On the outside of a belt conveyor's side rail sits a steering cam, 8 mm thick, that squares a roller to the belt. A flat strap, 5 mm thick with an 18 mm wide round end, backs up the cam's pivot screw. I need the piece that supports the strap's other end.

The rail is 12 mm aluminium with two M6 threaded holes, one 30 mm above the other. The strap's screw goes into the lower hole. The cam's pivot lies 107 mm along the rail and 41 mm above that hole, and the strap must lie flat between the two. Pressing the cam by hand puts up to 200 N into the strap.

Nothing else is near. Dry, dusty room, with the piece in plain view. We use 120 a year.

This is a spacer that mustn't turn. The strap rests on the cam at one end, so its other end needs the same height: 8 mm. Plate of that thickness, laser cut, gives it without machining.

Aluminium 6061, anodised, suits the rail and the open position. The load is small: a tightened M6 screw clamps with some 5 kN, so friction at 0.15 holds 750 N, against 200 N from the strap.

The plate is 22 mm wide and 54 mm high with 3 mm corners. That leaves 2 mm beyond the strap's end on each side, and puts each hole 12 mm from the nearer end. Both holes are 6.6 mm, plain clearance for M6. The upper screw holds the anchor alone, so it stays in place and square when the strap's screw is slackened to set the cam.

The model, in CadQuery:

```python
"""Stay anchor: carries the strap's end. x runs along the rail and z up, both from the machine's origin, so the strap's hole, the lower one, lies at x = -897, z = 526; y = 0 is the middle of the plate's thickness."""

import cadquery as cq

SIDE_PLATE = 8
ANCHOR_X = -897
ANCHOR_SCREWS_Z = (526, 556)
CLEAR = {3: 3.4, 4: 4.5, 5: 5.5, 6: 6.6, 8: 9, 10: 11}

ANCHOR_SCREWS = [(ANCHOR_X, z) for z in ANCHOR_SCREWS_Z]

anchor = (
    cq.Workplane("XZ")
    .center(ANCHOR_X, sum(ANCHOR_SCREWS_Z) / 2)
    .rect(22, 54)
    .extrude(SIDE_PLATE / 2, both=True)
    .edges("|Y")
    .fillet(3)
)
screw_holes = (
    cq.Workplane("XZ")
    .pushPoints(ANCHOR_SCREWS)
    .circle(CLEAR[6] / 2)
    .extrude(SIDE_PLATE, both=True)
)

result = anchor.cut(screw_holes)
```
